- One of four legs of a low folding picnic table. They cross in pairs, and each leans 43° in use. One part should serve left and right, in both frames.
- Datum: the top pivot axis, measured down the leg.
- At 0, a support bar turns against face A. At 129 mm, the partner leg turns against face B.
- Both pivots are 5 mm sleeves with 9 mm, 90° countersunk heads, which go on the face away from the neighbour and 0.5 mm under the surface.
- The neighbours' faces are 12.5 mm apart, with a 0.5 mm washer on each side of the leg.
- Folded, a table leaf rests on each edge, 11 mm from the axis. Open, a leaf passes 11 mm above the top pivot.
- Leaning, the foot stands 176 mm sideways from the top pivot, on ground 199.6 mm below it.
- A 30 mm slat is glued to one edge, centred at 235 mm.
- Up to 100 N on one foot; damp grass.
- 80,000 a year.

The neighbours settle the section: 12.5 mm less two washers is 11.5 mm thick, and leaves 11 mm to either side make it 22 mm wide. I saw it from planed acacia strip, with the grain along the leg, and rout the ends.

Both ends are full rounds of 11 mm radius. The top one lets the leaf pass, and the foot rolls to the same height at any lean. The foot's centre lies 176 / sin 43° = 258 mm from the top pivot, so the leg is 280 mm long.

The holes are 5.2 mm for running clearance. Their countersinks open to 10 mm, which sinks a 9 mm head by 0.5 mm. They face opposite ways, and as the leg is symmetrical across its width, one part fits all four places.

The crossing hole is the weak section. With 100 N on the foot, 88 mm out, it sees 8,800 N·mm. Counting the hole as 10 mm wide throughout leaves 840 mm³, so about 10.5 MPa, far below acacia's strength. All long edges are chamfered 0.5 mm.

The part in OpenSCAD (millimetres):

```openscad
// Leg.

$fn = 96;

BAR_W = 22;
BAR_T = 11.5;
EDGE_BREAK = 0.5;
LEG_L = 280;
CROSSING = (LEG_L - BAR_W) / 2;  // from the top pivot: mid-leg, so that the open feet stand under the top pivots
HEAD_D = 9;
PIVOT_HOLE = 5.2;
SUNK = 0.5;  // every head lies this far under the wood, clear of what passes over it
SINK_D = HEAD_D + 2 * SUNK;
EPS = 0.01;

// Goes down through the bar from the origin, with a 90 degree countersink.
module csk_hole() {
    translate([0, 0, -BAR_T - EPS])
        cylinder(d = PIVOT_HOLE, h = BAR_T + 2 * EPS);
    translate([0, 0, -SINK_D / 2])
        cylinder(r1 = 0, r2 = SINK_D / 2 + EPS, h = SINK_D / 2 + EPS);
}

// Lies along +X from its top pivot, which is countersunk on the upper face.
module bar(length) {
    difference() {
        hull()
            for (x = [0, length - BAR_W])
                translate([x, 0, 0]) {
                    cylinder(d = BAR_W, h = BAR_T - 2 * EDGE_BREAK, center = true);
                    cylinder(d = BAR_W - 2 * EDGE_BREAK, h = BAR_T, center = true);
                }
        translate([0, 0, BAR_T / 2])
            csk_hole();
    }
}

module leg() {
    difference() {
        bar(LEG_L);
        translate([CROSSING, 0, -BAR_T / 2])
            rotate([180, 0, 0])
                csk_hole();
    }
}

leg();
```
